Two galvo mirrors and a lens must keep their places to each other in a dust-tight chamber. The origin is the lens axis on the head's floor: x right, y back, z up.

- Floor: M4 screws at (±28, ±28), 6.5 in; 3 mm pins at ±(30, 21), 4 high.
- Lens from below: M52 x 1, 7 long, shoulder 64.
- Beam, 5 mm, from the rear at x -12, z 20.5; a foam ring meets the block at y 34.
- Galvos, 22 mm bodies with 1.5 mm O-rings: one upright at (-12, 0), nose at z 37; one from the front at x 0, z 20.5, nose at y -19.
- Their clamps: M3 at x -24.5, y ±12.5 on top, and at x -12.5, z 8 and 33 in front.
- Mirrors swing 11 degrees, within 20 of the lens axis.
- Two driver cooling plates, one on each side: M3 at y ±24, z 24.

2,000 yearly.

Three axes meet here, and a joint between them could creep and shift the mark. So the block is milled from one piece of 6061, 68 square and 42 high, and anodised black against stray light. Only the lens thread is cut on the lathe.

A 44 mm chamber, 32.5 deep, is bored from below, which leaves 2 round the mirrors' 20. The lens closes it. The galvos enter through 22.1 bores from the top and the front. Each bore starts with a seat 24.3 wide and 2 deep, which squeezes the O-ring from 1.5 to 1.15. The beam comes in through a 10 mm hole, twice its width.

Underneath, one pin enters a round hole and the other a slot drawn out by 0.6, so their pitch needn't agree. The flat sides take the drivers' plates and soak up their heat.

The model, in CadQuery:

```python
"""Scanner block."""

import math
import cadquery as cq

FLOOR_T = 9.5
BEAM_X, BEAM_H = -12, 20.5
SCANNER_DOWEL = (30, 21)  # has a twin across the piece's middle
APERTURE = 10
SCANNER_S, SCANNER_H, SCANNER_PITCH, CHAMBER_D, CHAMBER_H = 68, 42, 56, 44, 32.5
GALVO_WAY, GALVO_WAY_L, SCANNER_CHAMFER = 22.1, 16, 2
O_RING_SEAT = 24.3
O_RING_SEAT_L = 2
CLAMP_T = 8
CLAMP_PITCH = 25
DRIVER_T = 3
DRIVER_H = 24
DRIVER_PITCH = 48
LENS_THREAD, LENS_THREAD_L = 52, 7  # M52 x 1
RELIEF_L = 2
RELIEF_INSIDE = 0.4
PITCH = {3: 0.5, 4: 0.7}
DOWEL_SLIP, DOWEL_ROOM, DOWEL_SLOT = 0.02, 1, 0.6
DOWEL_D, DOWEL_L = 3, 8
SPARE = 2  # in a blind hole, the pitches that the tap runs past the tip, and the drill past the tap
DOWN = (0, 0, -1)
UP = (0, 0, 1)
LEFT = (-1, 0, 0)
RIGHT = (1, 0, 0)
REAR = (0, 1, 0)
FRONT = (0, -1, 0)
SIDES = (-1, 1)


def facing(point, way):
    """A workplane whose z axis points the given way."""
    return cq.Workplane(cq.Plane(origin=point, xDir=REAR if way[0] else RIGHT, normal=way))


def tapped_holes(face, points, d, length, clamped):
    """Blind threads for screws that pass through a clamped thickness, with the tap drill's extra depth."""
    pitch = PITCH[d]
    depth = length - clamped + SPARE * pitch
    thread = face.pushPoints(points).circle(d / 2).extrude(-depth)
    drill = face.pushPoints(points).circle((d - pitch) / 2).extrude(-depth - SPARE * pitch)
    return thread.union(drill)


CLAMPS = [((BEAM_X, 0, SCANNER_H), UP), ((0, -SCANNER_S / 2, BEAM_H), FRONT)]
DRIVERS = [((SCANNER_S / 2, 0, DRIVER_H), RIGHT), ((-SCANNER_S / 2, 0, DRIVER_H), LEFT)]

SCANNER_SCREWS = [(x * SCANNER_PITCH / 2, y * SCANNER_PITCH / 2) for x in SIDES for y in SIDES]
CLAMP_SCREWS = [(-CLAMP_PITCH / 2, side * CLAMP_PITCH / 2) for side in SIDES]
DRIVER_SCREWS = [(side * DRIVER_PITCH / 2, 0) for side in SIDES]

block = (
    cq.Workplane("XY")
    .box(SCANNER_S, SCANNER_S, SCANNER_H, centered=(True, True, False))
    .edges("|Z")
    .chamfer(SCANNER_CHAMFER)
)
block = block.cut(cq.Workplane("XY").circle(CHAMBER_D / 2).extrude(CHAMBER_H))
block = block.cut(cq.Workplane("XY").circle(LENS_THREAD / 2).extrude(LENS_THREAD_L))  # M52 x 1
block = block.cut(
    cq.Workplane("XY", origin=(0, 0, LENS_THREAD_L))
    .circle((LENS_THREAD + RELIEF_INSIDE) / 2)
    .extrude(RELIEF_L)
)

for point, way in CLAMPS:
    block = block.cut(facing(point, way).circle(GALVO_WAY / 2).extrude(-GALVO_WAY_L))
    block = block.cut(facing(point, way).circle(O_RING_SEAT / 2).extrude(-O_RING_SEAT_L))

# A slip fit over a pair of dowels; the second hole is drawn out toward the first, so their pitch needn't agree.
dowel_x, dowel_y = SCANNER_DOWEL
dowel_hole_d = DOWEL_D + DOWEL_SLIP
dowel_depth = DOWEL_L / 2 + DOWEL_ROOM
block = block.cut(
    cq.Workplane("XY").moveTo(-dowel_x, -dowel_y).circle(dowel_hole_d / 2).extrude(dowel_depth)
)
block = block.cut(
    cq.Workplane("XY")
    .moveTo(dowel_x, dowel_y)
    .slot2D(DOWEL_SLOT + dowel_hole_d, dowel_hole_d, math.degrees(math.atan2(dowel_y, dowel_x)))
    .extrude(dowel_depth)
)

# the beam comes in here
block = block.cut(facing((BEAM_X, 0, BEAM_H), REAR).circle(APERTURE / 2).extrude(SCANNER_S))

block = block.cut(tapped_holes(facing((0, 0, 0), DOWN), SCANNER_SCREWS, 4, 16, FLOOR_T))
for point, way in CLAMPS:
    block = block.cut(tapped_holes(facing(point, way), CLAMP_SCREWS, 3, 14, CLAMP_T))
for point, way in DRIVERS:
    block = block.cut(tapped_holes(facing(point, way), DRIVER_SCREWS, 3, 8, DRIVER_T))

result = block
```
